- Roofs the battery tunnel of a quadcopter and carries its main board, 100,000 times a year.
- Datum: top of the lower shell, middle of the craft; y toward the tail.
- Shells clamp a 1.2 mm gap round 3.6 mm spigots at (±10.5, −39) and (±20.1, 48.8). The tunnel's walls stand 33.5 mm apart, and ribs press down on them at y −10 and 6.
- Board: 32 x 60 x 1 mm, underside 4.4 mm up, with 3.2 mm holes at (±12.4, −10) and (±12.4, 6). It must float between soft washers, 5 x 3 x 0.6 mm, each squeezed 0.1 mm. Its tapping screws are 1.4 x 4 mm, with 4 mm washer heads.
- Battery: 32 mm wide, about 50 g, its top 0.3 mm below the datum. It slides in from the tail to y −25.
- Two 1.8 mm power leads rise at (±2.6, −29.6).
- Motors shake it; the board carries a motion sensor.

The deck must hold the board softly and the battery closely, between shells that shrink on their own. I make it a 1.2 mm ABS moulding, which fills the clamping gap.

The front eyes are round, 3.7 mm, and fix its place. The rear ones, 88 mm away, are slots 0.4 mm longer, which take up differences in shrinkage. Ears 35 mm wide rest on the tunnel walls beside the board's posts.

Each post has a 5 mm shoulder for the lower washer and a 3 mm pin through the board. The screw tightens on the pin, 2.0 mm above the shoulder, so the washers are squeezed 0.1 mm each however hard it is driven.

Two rails underneath stop 0.05 mm above the battery and have a lead-in at the tail. Ribs 1.4 mm high stiffen the top, and three 19 mm windows save about 1.3 g. A notch in front passes the power leads.

The part in build123d (millimetres):

```python
"""Board deck. The datum, the top of the lower shell, lies at z = 47.5 (SPLIT)."""

import math
from build123d import *

WALL = 1.2
THIN = 1.0
DRAFT = 1
FIT = 0.1
RUN = 0.2
SMALL_PILOT = 1.1
SPLIT = 47.5
SHELL_SCREWS = [(21, -54.5), (10.5, -39), (20.1, 48.8)]  # the deck's eyes sit at the last two pairs
SPIGOT = 3.6
EYE = 6.0
PACK_Y = (-25, 63)
PACK_Z = (32.4, 47.2)
GUIDE_PLAY = 0.05
RAIL_X = 11
BOARD = (32, 60, 1.0)
BOARD_Z = 51.9
BOARD_SCREWS, WASHER, BOARD_POST, SQUEEZE = [(12.4, -10), (12.4, 6)], (5, 3, 0.6), 3, 0.1
BOARD_TOP, WASHER_Z = BOARD_Z + BOARD[2], BOARD_Z - WASHER[2] + SQUEEZE
POST_END = BOARD_TOP + WASHER[2] - SQUEEZE
POWER_AT = (2.6, -29.6)
DECK_HALF, DECK_Y, DECK_EAR = 16.4, (-31.5, 56), (17.5, 7)
DECK_WINDOW, DECK_WINDOWS = (19, 19), (14, 23.5)  # the middle one's y, and their pitch


def tan(degrees):
    return math.tan(math.radians(degrees))


def pairs(places):
    return [(side * x, y) for x, y in places for side in (1, -1)]


def inset(points, by):
    """An anticlockwise outline with every side moved inward."""
    corners, moved = [Vector(*p) for p in points], []
    for before, corner, after in zip(corners[-1:] + corners, corners, corners[1:] + corners[:1]):
        a, b = (Vector(0, 0, 1).cross(side.normalized()) for side in (corner - before, after - corner))
        moved.append(tuple(corner + (a + b) * (by / (1 + a.dot(b))))[:2])
    return moved


def box_plan(x0, x1, y0, y1):
    return [(x0, y0), (x1, y0), (x1, y1), (x0, y1)]


def tiers(points, levels, plane=Plane.XY):
    """A faceted solid through one outline at several levels (height, inset)."""
    rings = [[(x, y, z) for x, y in inset(points, by)] for z, by in levels]
    sides = [(low[k - 1], low[k], high[k], high[k - 1]) for low, high in zip(rings, rings[1:]) for k in range(len(points))]
    return plane * Solid(Shell([Face(Wire.make_polygon(corners)) for corners in (rings[0], *sides, rings[-1])]))


def prism(points, z0, z1, draft=DRAFT, plane=Plane.XY):
    """The outline at z0, narrowing toward z1."""
    return tiers(points, [(z0, 0), (z1, abs(z1 - z0) * tan(draft))], plane)


def peg(x, y, d, z0, z1, draft=DRAFT / 2, plane=Plane.XY):
    """A round boss or core pin of diameter d at z0, narrowing toward z1."""
    foot, height = Plane((x, y, z0), x_dir=(1, 0, 0), z_dir=(0, 0, z1 - z0)), abs(z1 - z0)
    return plane * (Solid.make_cone(d / 2, d / 2 - height * tan(draft), height, foot) if draft else Solid.make_cylinder(d / 2, height, foot))


def mirrored(solid):
    return [solid, solid.mirror(Plane.YZ)]


# the roof of the battery tunnel, which carries the main board
top, (front, rear) = SPLIT + WALL, SHELL_SCREWS[1:]
with BuildPart() as deck:
    with BuildSketch(Plane.XY.offset(SPLIT)):
        with Locations((0, sum(DECK_Y) / 2)):
            RectangleRounded(2 * DECK_HALF, DECK_Y[1] - DECK_Y[0], 2)
        with Locations(*pairs([(front[0], front[1] + 4)])):
            SlotOverall(EYE + 8, EYE, rotation=90)
        with Locations((0, rear[1])):
            SlotCenterToCenter(2 * rear[0], EYE)
        with Locations(*[(0, y) for _, y in BOARD_SCREWS]):  # beside each post, an ear is clamped between the shells
            RectangleRounded(2 * DECK_EAR[0], DECK_EAR[1], 0.8)
        with Locations(*pairs([front])):
            Circle((SPIGOT + FIT) / 2, mode=Mode.SUBTRACT)
        with Locations(*pairs([rear])):  # the far eyes are slots, for the shrinkage of deck and shells
            SlotCenterToCenter(2 * RUN, SPIGOT + FIT, rotation=90, mode=Mode.SUBTRACT)
        with Locations((0, POWER_AT[1] - 2.5)):
            RectangleRounded(11, 11, 2, mode=Mode.SUBTRACT)
        with Locations((0, DECK_WINDOWS[0])):
            with GridLocations(0, DECK_WINDOWS[1], 1, 3):
                RectangleRounded(*DECK_WINDOW, 3, mode=Mode.SUBTRACT)
    extrude(amount=WALL)
    add(mirrored(prism(box_plan(RAIL_X - THIN / 2, RAIL_X + THIN / 2, DECK_Y[0] + 2, DECK_Y[1] - 4), top, top + 1.4)))

    # rails with a lead-in hold the battery down
    rail = [(PACK_Y[0], PACK_Z[1] + GUIDE_PLAY), (DECK_Y[1] - 3, PACK_Z[1] + GUIDE_PLAY), (DECK_Y[1] - 0.5, SPLIT), (PACK_Y[0], SPLIT)]
    add(mirrored(prism(rail, RAIL_X - THIN / 2, RAIL_X + THIN / 2, 0, Plane.YZ)))

    # the screws tighten on posts that pass through the board, which floats between squeezed washers
    add([peg(x, y, WASHER[0], top, WASHER_Z) for x, y in pairs(BOARD_SCREWS)])
    add([peg(x, y, BOARD_POST, WASHER_Z, POST_END, 0) for x, y in pairs(BOARD_SCREWS)])
    add([peg(x, y, SMALL_PILOT, SPLIT, POST_END, 0) for x, y in pairs(BOARD_SCREWS)], mode=Mode.SUBTRACT)

result = deck.part
```
